- Holds the second lens of a microscope objective and passes the clamp force of the lens stack, about 40 N.
- Datum: rear face of the spacer in front, which has a 6.6 mm bore; distances run rearward.
- Front cell: surrounds this one with an 8 mm bore that ends at 1.9 mm.
- Following cell: flat front face at 2.2 mm, with a 6.45 mm opening that the light must fill. It must not touch the front cell.
- Lens: 6.4 mm diameter; hollow front, vertex at 0.44 mm; rear bulging with 5.44 mm radius, vertex at 1.84 mm. Its rear face needs 6 mm clear.
- Required: 20,000 a year. Stray light must be absorbed.

Light widens through this short cell, and the clamp must go round the glass. I turn a ring from C360 brass and blacken it.

The lens goes in from the front, into a 6.44 mm recess that leaves 0.02 mm all round for cement. The recess is 0.94 mm deep and ends at a 6 mm opening. The bulging rear face rests on that edge, which fixes the lens along the axis.

The outside is 7.98 mm, giving 0.02 mm of play in the front cell. The ring is 2.2 mm long, so it stands 0.3 mm out of the front cell and takes the clamp by itself. At the rear the bore flares by 0.35 mm to 6.7 mm, wider than the next opening, so it doesn't trim the beam. A chamfer on the front outer edge helps it enter.

The part in build123d (millimetres):

```python
"""Meniscus cell."""

import math
from itertools import accumulate
from build123d import *

FIT = 0.02
CEMENT = 0.04
EDGE = 0.15
BARREL_AT = 4.5
FACES = [(None, 0.3), (-1.62, 2.29), (-2, 0.1),  # 0-2 front lens, glass 517642 set in 883408
         (-11, 1.4), (-5.44, 0.8),  # 3-4 meniscus, 497816
         (29.3, 0.8), (6.82, 3.7), (-8.66, 0.2),  # 5-7 front doublet, 847238 and 593673
         (30.2, 0.8), (7.21, 2.5), (None, 0.2),  # 8-10 middle doublet, 847238 and 755523
         (5.68, 2), (11.6, 1.1), (17.8, 4), (1.91, 3.25),  # 11-14 triplet, 883408, 805254 and 847238
         (-2.35, 1), (-7.8, 2.2), (-4.27, 0)]  # 15-17 rear doublet, 603654 and 883408
GLASS_AT = 0.05  # the metal tip meets the slide before the glass does
RADIUS = [radius for radius, _ in FACES]
VERTEX_AT = list(accumulate((gap for _, gap in FACES), initial=GLASS_AT))
MENISCUS_D = 6.4
POLISHED_D = {3: 5.4, 14: 3.2, 15: 3.9}  # hollow faces have a flat land outside this diameter
SPACER_AT = 2
SPACER_T = 0.3
NEST_D, MENISCUS_CLEAR, MENISCUS_FLARE = 8, 6, 0.35


def face_at(n, d):
    """How far lens face n lies behind the tip at diameter d."""
    r, height = RADIUS[n], min(d, POLISHED_D.get(n, d)) / 2
    return VERTEX_AT[n] + (r * (1 - math.sqrt(1 - (height / r) ** 2)) if r else 0)


def rod(d, z0, z1, mode=Mode.ADD):
    with Locations((0, 0, (z0 + z1) / 2)):
        Cylinder(d / 2, z1 - z0, mode=mode)


def bore(d, z0, z1):
    rod(d, z0, z1, Mode.SUBTRACT)


def rims(piece, *places):
    """The round edges at these (diameter, z) places."""
    return [e for e in piece.edges().filter_by(GeomType.CIRCLE)
            if any(math.dist((2 * e.radius, e.arc_center.Z), place) < 0.001 for place in places)]


front = SPACER_AT + SPACER_T
with BuildPart() as p:
    rod(NEST_D - FIT, 0, BARREL_AT - front)
    bore(MENISCUS_CLEAR, 0, BARREL_AT - front)
    bore(MENISCUS_D + CEMENT, 0, face_at(4, MENISCUS_CLEAR) - front)
    chamfer(rims(p, (NEST_D - FIT, 0)), EDGE)
    chamfer(rims(p, (MENISCUS_CLEAR, BARREL_AT - front)), MENISCUS_FLARE)

result = p.part
```
